Please design the upper housing of a micro steering servo. Datum: middle of its lower face, x toward the motor, z up. That face, 22.7 × 12.2 mm, meets the case below, whose 0.5 mm step enters it, and also rests on the car's tray, with 2 mm screws at x = ±14. Four 1.2 mm tapping screws rise 3.0 mm into it at (±10.15, ±4.9).

At x = −5.25 are a 10.1 mm wheel (z 1.8 to 3.0) and the output gear: 9.8 mm wheel (z 5.7 to 9.2), 5.8 mm shoulder to 9.95, then a 4.94 mm journal. Its lug, 47° wide, z up to 9.9, points to −x at neutral and must stop at 100° each way. The arm turns above z = 11.6.

At x = 0.75 a 1.0 mm pin with a 0.1 mm chamfer ends at z = 10.4. Its gears are 9.6 mm across up to z = 5.4, then 3.7 mm up to 9.25. The motor's pinion (x = 6.35, top z = 2.2) mustn't climb.

Stall: 47 N on the journal, 32 N on the pin. Splashes; 200,000 yearly.

The wheels nearly fill the width, which leaves 0.8 mm for the side walls. I mould the housing in nylon: it fills such walls and runs greased against the journal. The bore is 5.0 mm in a 1.0 mm roof, and 47 N over the 0.88 mm above its chamfer is about 11 MPa.

The flat deck stays at z = 6.8. Only a turret of 11.8 mm and a boss of 5.8 mm rise to 11.0, over the output gear and the pin; the boss has a 0.3 mm pip on top. A collar inside the boss takes the thrust of the pin's upper gear. The pin's hole is the tighter spot: 32 N on the 1.0 × 0.9 mm between the chamfers is 36 MPa.

Two ribs under the turret's roof stop the lug, and an arc between them backs both. A 0.7 mm rib hangs 0.4 mm above the motor's pinion and keeps it in mesh. The ears are 2.3 mm thick, their 2.0 mm holes slit to the tips. The screws cut their own thread in 1.0 mm pilots, 4.4 mm deep, so they never bottom.

The part in CadQuery (millimetres):

```python
"""Top case. Origin: the middle of its lower face.

UPPER_SEAM is that face's height above the servo's base, from which CASE_H, TURRET_TOP, DECK_TOP and the names in _Z count too.
"""

import math
import cadquery as cq

CASE_L, CASE_W, CASE_R = 22.7, 12.2, 0.4
UPPER_SEAM = 15.7
CASE_H = 22.5
WALL = 1.0
GEAR_WALL = 0.8
DRAFT = 0.5
DECK_END_R = 1.0
SEAM_BREAK = 0.1
ROOT_R = 0.25  # inside corners
SMALL_LEAD_IN = 0.12
STEP_H = 0.5
STEP_R = 0.5
EAR_SPAN, EAR_T = 32.4, 2.3
EAR_PITCH, EAR_HOLE_D, EAR_SLIT = 28.0, 2.0, 1.0  # 9 g servo bay: 2 mm screws, 28 apart
TURRET_D, TURRET_TOP, TURRET_R = 11.8, 26.7, 0.5
BOSS_D, PIP_D, PIP_H = 5.8, 2.6, 0.3
TURRET_ROOM_D, BOSS_ROOM_D = 10.3, 4.3
SCREW_INSET = 1.2
SCREW_PILOT_D = 1.0
SCREW_PILOT_DEPTH = 4.4
POST_R = 1.3
CORNERS = [(sx * (CASE_L / 2 - SCREW_INSET), sy * (CASE_W / 2 - SCREW_INSET)) for sx in (-1, 1) for sy in (-1, 1)]
# module, pinion, wheel, angle, shift, short, face
# shift: + on the pinion, - on the wheel; short: off the pinion's tips, in modules
STAGES = [
    (0.2, 9, 47, 20, 0.45, 0.08, 0.8),
    (0.25, 9, 39, 25, 0.35, 0.11, 1.1),  # the larger pressure angle gives broader roots
    (0.3, 10, 30, 25, 0.3, 0.05, 2.1),
    (0.4, 7, 23, 25, 0.3, 0.12, 3.4),
]
FACES = [stage[-1] for stage in STAGES]
PILOT_PLAY = 0.01
END_FLOAT, WHEEL_GAP = 0.05, 0.35  # at each thrust face, and between wheels that overlap
CENTRES = [module * (pinion + wheel) / 2 for module, pinion, wheel, *_ in STAGES]
OUTPUT_X = -CASE_L / 2 + 6.1
PIN_X = OUTPUT_X + CENTRES[-1]
MOTOR_X = PIN_X + CENTRES[0]
DECK_TOP = UPPER_SEAM + STEP_H
PIN_D, PIN_L, PIN_SEAT = 1.0, 12.0, 2.1
PIN_COLLAR_D = 2.4
PIN_COLLAR_H = 0.15
PIN_ROOM = 0.3
PIN_Z = DECK_TOP - PIN_SEAT
BOTTOM_GEAR_Z = DECK_TOP + PIN_COLLAR_H + END_FLOAT
CENTRE_GEAR_Z = BOTTOM_GEAR_Z + FACES[0] + WHEEL_GAP
TOP_GEAR_Z = CENTRE_GEAR_Z + FACES[1] + WHEEL_GAP
OUTPUT_GEAR_Z = TOP_GEAR_Z + FACES[2] + WHEEL_GAP
THRUST_Z = 25.0  # of the collar over the top gear
PINION_Z, PINION_H = 16.3, 1.6
KEEPER_T, KEEPER_GAP = 0.7, 0.4
BEARING_D = 5.0
SHOULDER_D = 5.8
LUG_TEETH, STOP_ANGLE, STOP_ARC_T, STOP_ROOM = 3, 11, 0.7, 0.15
LUG_ANGLE = LUG_TEETH * 360 / STAGES[-1][2]
HARD_STOP = 100


def polar(radius, degrees):
    return radius * math.cos(math.radians(degrees)), radius * math.sin(math.radians(degrees))


def drafted_round(x, z, d, height):
    """A round of diameter d at its foot that narrows upward by the draft."""
    return cq.Workplane("XY", origin=(x, 0, z)).circle(d / 2).extrude(height, taper=DRAFT)


def bore(x, y, z, d, depth):
    """A hole that opens downward, with the chamfer at its mouth."""
    return (
        cq.Workplane("XZ", origin=(x, y, z))
        .polyline([(0, 0), (d / 2 + SMALL_LEAD_IN, 0), (d / 2, SMALL_LEAD_IN), (d / 2, depth), (0, depth)])
        .close()
        .revolve(360, (0, 0), (0, 1))
    )


def sector(inner, outer, middle, angle, height):
    start, end = middle - angle / 2, middle + angle / 2
    return (
        cq.Workplane("XY")
        .moveTo(*polar(inner, start))
        .lineTo(*polar(outer, start))
        .threePointArc(polar(outer, middle), polar(outer, end))
        .lineTo(*polar(inner, end))
        .threePointArc(polar(inner, middle), polar(inner, start))
        .close()
        .extrude(height)
    )


def between_posts(wall):
    """The plan inside walls of this thickness, less the four screw posts."""
    return (
        cq.Sketch()
        .rect(CASE_L - 2 * wall, CASE_W - 2 * wall)
        .push(CORNERS)
        .circle(POST_R, mode="s")
        .reset()
        .clean()
        .vertices()
        .fillet(STEP_R)
        .reset()
    )


height, turret = CASE_H - UPPER_SEAM, TURRET_TOP - UPPER_SEAM
ceiling, roof, thrust = height - WALL, turret - WALL, THRUST_Z - UPPER_SEAM
stop_foot = OUTPUT_GEAR_Z + FACES[-1] + STOP_ROOM - UPPER_SEAM
stop_inner, stop_face = SHOULDER_D / 2 + STOP_ROOM, 180 - HARD_STOP - LUG_ANGLE / 2
keeper_foot = PINION_Z + PINION_H + KEEPER_GAP - UPPER_SEAM

# turret and boss
tower = (
    drafted_round(OUTPUT_X, ceiling, TURRET_D, turret - ceiling).edges(">Z").fillet(TURRET_R)
    .union(drafted_round(PIN_X, ceiling, BOSS_D, turret - ceiling).edges(">Z").fillet(TURRET_R))
    .union(drafted_round(PIN_X, turret, PIP_D, PIP_H))
)

# two ribs stop the output gear's lug, and an arc between them backs both
stops = sector(stop_inner, stop_inner + STOP_ARC_T, 0, 2 * stop_face, roof - stop_foot)
for side in (1, -1):
    stops = stops.union(
        sector(stop_inner, TURRET_D / 2, side * (stop_face - STOP_ANGLE / 2), STOP_ANGLE, roof - stop_foot)
    )

# a rib over the motor's pinion keeps it in mesh
keeper = (
    cq.Workplane("YX", origin=((MOTOR_X + CASE_L / 2) / 2, 0, ceiling))
    .rect(KEEPER_T, CASE_L / 2 - MOTOR_X)
    .extrude(ceiling - keeper_foot, taper=DRAFT)
)

# the top gear runs against this collar
collar = cq.Workplane("XY", origin=(PIN_X, 0, thrust)).circle(PIN_COLLAR_D / 2).extrude(roof - thrust)

# for the gears
room = (
    cq.Workplane("XY")
    .placeSketch(between_posts(GEAR_WALL))
    .extrude(ceiling, taper=DRAFT)
    .edges(">Z")
    .fillet(ROOT_R)
    .union(drafted_round(OUTPUT_X, ceiling - WALL, TURRET_ROOM_D, roof - ceiling + WALL).edges(">Z").fillet(ROOT_R))
    .union(drafted_round(PIN_X, ceiling, BOSS_ROOM_D, roof - ceiling))
    .cut(collar)
    .cut(stops.translate((OUTPUT_X, 0, stop_foot)))
    .cut(keeper)
)

case = (
    cq.Workplane("XY")
    .rect(CASE_L, CASE_W)
    .extrude(height, taper=DRAFT)
    .faces(">Z")
    .edges(">X")
    .fillet(DECK_END_R)
)
# all but the lower edges and the two that bound that round
case = case.edges("not(<Z or |Y)").add(case.faces(">Z").edges("<X")).fillet(CASE_R)

ears = (
    cq.Workplane("XY")
    .placeSketch(cq.Sketch().rect(EAR_SPAN, CASE_W).vertices().fillet(CASE_R).reset())
    .extrude(EAR_T, taper=DRAFT)
)
case = case.union(ears).edges("<Z").chamfer(SEAM_BREAK)
case = case.union(tower).cut(room)

# mounting holes, slit to the ears' tips
case = case.cut(cq.Workplane("XY").rarray(EAR_PITCH, 1, 2, 1).circle(EAR_HOLE_D / 2).extrude(EAR_T))
case = case.cut(cq.Workplane("XY").rarray(EAR_SPAN, 1, 2, 1).rect(EAR_SPAN - EAR_PITCH, EAR_SLIT).extrude(EAR_T))

# the output's greased upper bearing
case = case.cut(bore(OUTPUT_X, 0, roof, BEARING_D, WALL))
# holds the gear pin's tip
case = case.cut(bore(PIN_X, 0, thrust, PIN_D + PILOT_PLAY, PIN_Z + PIN_L + PIN_ROOM - THRUST_Z))
for x, y in CORNERS:
    case = case.cut(bore(x, y, 0, SCREW_PILOT_D, SCREW_PILOT_DEPTH))

result = case
```
